A toothed wheel rolls on the stem and measures its length. It runs in a sprung fork, and this part carries it there.

- Fork: two cheeks, each with a 20 mm hole, 73 mm apart over their outer faces.
- Between them sit two ball bearings of 20 mm bore, their middles 24 mm apart, with loose spacers.
- The spring presses the wheel on the stem with up to 0.9 kN, and knots make it jump.
- The fork moves between walls 120 mm apart.
- A mechanic must be able to take the wheel out with pliers.
- 150 a year, in wet sawdust.

The bearings set the diameter at 20 mm, and strength is no issue. Each bearing passes on 0.45 kN, 21.5 mm from the middle of its cheek, which makes 9.7 Nm and a stress of 12 MPa.

I turn it from quenched and tempered 42CrMo4 bar. This is hard enough that the jumping wheel does not hammer the seats or the groove, and it needs no further heat treatment. The shank is 0.06 mm under size, so it pushes through cheeks, bearings and spacers by hand.

A 28 mm head, 4 mm thick, stops it on one side. On the other, a groove takes a standard 20 mm circlip, which comes off with pliers. The groove begins 73.5 mm from the head, half a millimetre beyond the cheeks. Overall it is 82.5 mm long, well clear of the walls. It cannot be drawn between them, though: that takes over 70 mm, and its head has 19.5 mm. So the mechanic first takes the circlips off the fork's two pins, holds the fork back against its spring, draws the pins and takes the fork out to the front. Then the axle and the wheel come out.

CAD program (CadQuery, mm):

```python
"""Wheel axle."""

import cadquery as cq

PLAY = 0.5  # end play at each thrust face
FIT = 0.06  # comes off a pin's diameter
CIRCLIP = {16: (15.2, 1, 1.1, 3.7), 20: (19, 1.2, 1.3, 4), 25: (23.9, 1.2, 1.3, 4.4)}  # DIN 471: groove, ring, groove's width, lug
FORK_HALF = 36.5
AXLE = 20


def turned(profile):
    """A round body about Z from its half section (radius, height)."""
    return cq.Workplane("XZ").polyline(profile).close().revolve(360, (0, 0), (0, 1))


def grooved(d, at):
    """The end of a pin's half section, from its circlip groove at that height."""
    groove, _, wide, _ = CIRCLIP[d]
    r = (d - FIT) / 2
    return [(r, at), (groove / 2, at), (groove / 2, at + wide), (r, at + wide), (r, at + 4), (r - 1, at + 5), (0, at + 5)]


d = AXLE
grip = 2 * FORK_HALF + PLAY

head, r = d / 2 + 4, (d - FIT) / 2
result = turned([(0, -4), (head - 1, -4), (head, -3), (head, 0), (r, 0), *grooved(d, grip)])
```
